- One of two upright walls that hold a quadcopter's camera at a chosen tilt.
- Datum: centre of the wall's slot in the floor, at the floor's top face; x forward, z up, in mm.
- Floor: 3.2 thick, slot 9.7 x 1.6. Roof: 1.5 thick, slot 9.54 x 1.55 above the floor's, resting on posts 30 high and screwed down to them.
- The camera's carrier has a tab 11.5 x 1.5, to be held without play at (-4.7, 17.4), (-0.4, 18.1) or (1.3, 22), leaning back 25, 35 or 45°. Changed by hand.
- Room: the posts' near faces at x = -12.4 and 8.9; a deck's edge at x = -11.9, from 24 to 25.6 up; the camera 1.0 inside the wall's middle plane, a propeller 2.6 outside it.
- Camera: 15 g at 6 g. A crash puts up to 50 N on the roof.
- Damp, outdoors. 6,000 a year.

Between camera and propeller there is 3.6 mm, so the wall is a flat 1.5 mm sheet with nothing standing out: 0.25 mm remains to the camera and 1.9 to the propeller. I rout it from PA6-GF30, which is tough and gives enough for a push fit.

Three slanted slots set the tilt. Each is 11.44 mm long, 0.06 shorter than the carrier's tab, so the tab stays tight without a screw. Reliefs of 1.2 mm at the corners let square tabs in. They leave webs of about 1 mm between the slots, a weak spot.

The body is 30.04 mm high, just above the posts, so the roof's screws clamp it. The upper tab is 9.6 mm long and grips the roof. The lower one has 0.1 mm of play, with chamfered ends and a 0.5 mm bevel to lead it into its slot. Reliefs at the tabs' roots let the shoulders seat. A 4.3 mm hole near the rear edge leaves 0.85 mm of wall beside it, another thin place.

CAD program (FreeCAD, mm):

```python
"""Side wall, lying flat: x forward from its rear edge, y up from the floor's top face, z through its thickness.

The brief's datum is at (11.6, 0, 0.75) here, and its z is this program's y.
"""

import FreeCAD as App
import Part
from FreeCAD import Vector

BOTTOM_T = 3.2
SHEET_T = 1.5  # roof, walls and the camera's carrier
GRIP = 0.06  # the carrier's tab is so much longer than its slot: it is pushed in by hand and stays tight
PLAY = 0.05  # of that tab across its thickness
PINCH = 0.04  # the walls are so much higher than the posts, so that the roof's screws clamp them
RELIEF_D = 1.2  # at the corners of tab slots and the roots of tabs
LEAD_IN = 0.3  # chamfer at the ends of the lower tab; for the upper one, the roof's slot has it at its mouth
TAB_BEVEL = 0.5  # lead-in across a tab's thickness
TALL_POST_L = 30
WALL_L, WALL_H = 20.2, TALL_POST_L + PINCH
WALL_TAB_X, WALL_TAB_L = 11.6, 9.6
WALL_HOLE, WALL_HOLE_D = (3, 14.2), 4.3
TILT_SLOTS = [(6.9, 17.4, 25), (11.2, 18.1, 35), (12.9, 22, 45)]  # x, height, degrees that the camera looks up
CAMERA_TAB_L = 11.5
TILT_SLOT_SIZE = (CAMERA_TAB_L - GRIP, SHEET_T + PLAY)  # length and width, in the walls


def lines(*points):
    """Straight edges through the points."""
    return Part.makePolygon([Vector(x, y, 0) for x, y in points]).Edges


def relief(x, y, side):
    """Half a circle around (x, y), above it (side 1) or below it (side -1)."""
    r = RELIEF_D / 2
    return [Part.Arc(Vector(x - r, y, 0), Vector(x, y + side * r, 0), Vector(x + r, y, 0)).toShape()]


def tab_slot(length, width):
    """A slot along X for a tab of thin sheet, relieved at its four corners."""
    x, y, r = length / 2, width / 2, RELIEF_D / 2
    edges = lines((-x, -y), (-x, y))
    edges += relief(-x + r, y, 1)
    edges += lines((-x + RELIEF_D, y), (x - RELIEF_D, y))
    edges += relief(x - r, y, 1)
    edges += lines((x, y), (x, -y))
    edges += relief(x - r, -y, -1)
    edges += lines((x - RELIEF_D, -y), (-x + RELIEF_D, -y))
    edges += relief(-x + r, -y, -1)
    return Part.Face(Part.Wire(edges))


rear, front = WALL_TAB_X - WALL_TAB_L / 2, WALL_TAB_X + WALL_TAB_L / 2  # ends of both tabs
top = WALL_H + SHEET_T - PINCH  # flush with the roof

# The reliefs at the tabs' roots let their shoulders seat
outline = lines((rear - RELIEF_D, 0), (0, 0), (0, WALL_H), (rear - RELIEF_D, WALL_H))
outline += relief(rear - RELIEF_D / 2, WALL_H, -1)
outline += lines((rear, WALL_H), (rear, top), (front, top), (front, WALL_H))
outline += relief(front + RELIEF_D / 2, WALL_H, -1)
outline += lines((front + RELIEF_D, WALL_H), (WALL_L, WALL_H), (WALL_L, 0), (front + RELIEF_D, 0))
outline += relief(front + RELIEF_D / 2, 0, 1)
outline += lines(
    (front, 0),
    (front, -BOTTOM_T + LEAD_IN),
    (front - LEAD_IN, -BOTTOM_T),
    (rear + LEAD_IN, -BOTTOM_T),
    (rear, -BOTTOM_T + LEAD_IN),
    (rear, 0),
)
outline += relief(rear - RELIEF_D / 2, 0, 1)

wall = Part.Face(Part.Wire(outline)).extrude(Vector(0, 0, SHEET_T))

tip = [
    e for e in wall.Edges
    if abs(e.CenterOfMass.y + BOTTOM_T) < 1e-4 and abs(e.CenterOfMass.z - SHEET_T) < 1e-4
]
wall = wall.makeChamfer(TAB_BEVEL, tip)

for x, height, tilt in TILT_SLOTS:
    slot = tab_slot(*TILT_SLOT_SIZE)
    slot.Placement = App.Placement(Vector(x, height, 0), App.Rotation(Vector(0, 0, 1), 90 + tilt))
    wall = wall.cut(slot.extrude(Vector(0, 0, SHEET_T)))

wall = wall.cut(Part.makeCylinder(WALL_HOLE_D / 2, SHEET_T + 2, Vector(*WALL_HOLE, -1)))

result = wall
Part.show(result)
```
